Behind a band saw's drive wheel, one part ties gearbox and motor to the frame. Coordinates in mm from the wheel's axis: x outward, s up the slope.
- Front face 35 behind the band's middle, where 11 kN pulls toward −x. Torque up to 977 N m.
- Gearbox behind, centred by its 250 cover; five M12 screws at radius 137.5, at 25, 155, 215, 270, 325°.
- In front: frame tube, s 234 to 374, ending at x 195; beam side plate, x −226 to −214, s −105 to 165; wheel wall, 4 thick, welded on flush with the outer edge from (195, 234) through (220, 234), (220, −160) and (144, −243) to (−15, −243).
- Band shield ends at x −280; from there outward this part covers the teeth of the band's upper run from behind.
- On the slanted lower corner's edge: cover's latch catch, s −186 to −170.
- Behind: motor brackets at x −170 and 205; cover hinges at x ±140, s above 313.
- Brush M8 (−202, −152), pipe G1/4 (−180, −148), lamp lead M12 x 1.5 (−237, 150), electrics M6 (−25, 315), (25, 215), (−151, 207), (148, 207).
- Cable bush 16 at (−140, 262).
- Covers allow x 245, s −286 to 383.
- 300 yearly.

This is a flat 15 mm plate of S235, laser-cut, drilled and tapped, then welded into the frame and painted with it.

The band pulls 42.5 mm in front of the plate's middle: 11 kN x 42.5 mm = 468 N m. Outward of the side plate, the least height is at the gearbox opening, where 593 − 250 − 13.5 = 329 mm remains. There the bending stress is 468,000 / (329 x 15² / 6) = 38 N/mm², without counting help from the tube or the gearbox flange.

The opening is 250.1 mm for the 250 mm cover, so it centres the gearbox. It is bored after welding, because weld shrinkage would move it. The model shows it finished: the laser cuts it to 244 mm, which leaves 3 mm a side to bore. The five screw holes are 13.5 mm and only clamp. At 977 N m each screw holds 977 / (5 x 0.1375) = 1.4 kN.

The top edge ends at s 350, which leaves 12 mm of flat on the tube's rear face for a weld along that edge. Up to s 110 the inner edge lies level with the side plate's inner face. Small fittings screw straight into the plate.

The model, in build123d:

```python
"""Drive plate. The wheel's axis is at x = 580, y = 0; y is the brief's s, and z = 0 is the band's middle."""

import math
from build123d import *

G14 = 13.16
DRIVE_X = 580
BRUSH_X = 378
BRUSH_S = -152
PIPE_AT = (400, -148)
PLATE_W0, PLATE_W1, PLATE_TOP, PLATE_KNEE, PLATE_LOW = -50, -35, 350, -160, -243
RIGHT_END = 800
CORNER = 76
TUBE_S0 = 234
TUBE_INSET = 25
RIGHT_SIDE = 354
SIDE_S1 = 165
SHIELD_X1 = 300
CASE_D = 250
CASE_BOLT_R = 137.5
CASE_BOLT_ANGLES = (25, 155, 215, 270, 325)
JUNCTION_AT = (580, 265)
JUNCTION_SCREWS = [(-25, -50), (25, 50)]
JUNCTION_HOLES = [(JUNCTION_AT[0] + x, JUNCTION_AT[1] - y) for x, y in JUNCTION_SCREWS]
CABLE_CLIP_AT = (429, 207)
EARTH_AT = (728, 207)
LAMP_GLAND = (343, 150)
BUSH_D, BUSHES = 16, {"left": (-410, 262), "right": (440, 262)}  # leads pass through the frame's tube
X, Y, Z = Vector(1, 0, 0), Vector(0, 1, 0), Vector(0, 0, 1)
CUT = Mode.SUBTRACT


def across(axis, at):
    return {"x": Plane.YZ.offset(at), "y": Plane.XZ.offset(-at), "z": Plane.XY.offset(at)}[axis]


def raise_sketch(sketch, axis, start, end, mode, draft=0):
    extrude(sketch.sketch, amount=end - start, dir={"x": X, "y": Y, "z": Z}[axis], taper=draft, mode=mode)


def round_corners(outline, corners):
    for r in sorted({c[2] for c in corners if len(c) > 2 and c[2]}):
        vertices = outline.vertices()
        fillet([min(vertices, key=lambda v: math.dist((v.X, v.Y), c[:2])) for c in corners if c[2:] == (r,)], r)


def prism(axis, corners, start, end, mode=Mode.ADD, draft=0):
    """An outline of corners (u, v) or (u, v, radius), extruded; with a draft it narrows toward the end."""
    with BuildSketch(across(axis, start)) as outline:
        Polygon(*[c[:2] for c in corners], align=None)
        round_corners(outline, corners)
    raise_sketch(outline, axis, start, end, mode, draft)


def rounds(axis, places, d, start, end, mode=Mode.ADD, draft=0):
    with BuildSketch(across(axis, start)) as circles:
        with Locations(*places):
            Circle(d / 2)
    raise_sketch(circles, axis, start, end, mode, draft)


def holes(axis, places, d, start, end):
    rounds(axis, places, d, start, end, CUT)


def polar(r, angle, middle=(0, 0)):
    return middle[0] + r * math.cos(math.radians(angle)), middle[1] + r * math.sin(math.radians(angle))


def plate_edge(end):
    """The outer edge of the plate behind a wheel, from the tube round to the bottom."""
    out = math.copysign(1, end)
    return [(end - out * TUBE_INSET, TUBE_S0), (end, TUBE_S0), (end, PLATE_KNEE), (end - out * CORNER, PLATE_LOW)]


edge, span = plate_edge(RIGHT_END), (PLATE_W0, PLATE_W1)
with BuildPart() as plate:
    prism("z", [(SHIELD_X1, PLATE_TOP), (edge[0][0], PLATE_TOP), *edge, (455, PLATE_LOW), (400, -192), (RIGHT_SIDE, -192), (RIGHT_SIDE, 110), (SHIELD_X1, SIDE_S1)], *span)
    holes("z", [*JUNCTION_HOLES, CABLE_CLIP_AT, EARTH_AT], 6, *span)
    holes("z", [BUSHES["right"]], BUSH_D + 1, *span)
    holes("z", [(DRIVE_X, 0)], CASE_D + 0.1, *span)
    holes("z", [polar(CASE_BOLT_R, a, (DRIVE_X, 0)) for a in CASE_BOLT_ANGLES], 13.5, *span)
    holes("z", [(BRUSH_X, BRUSH_S)], 8, *span)
    holes("z", [PIPE_AT], G14, *span)
    holes("z", [LAMP_GLAND], 12, *span)

result = plate.part
```
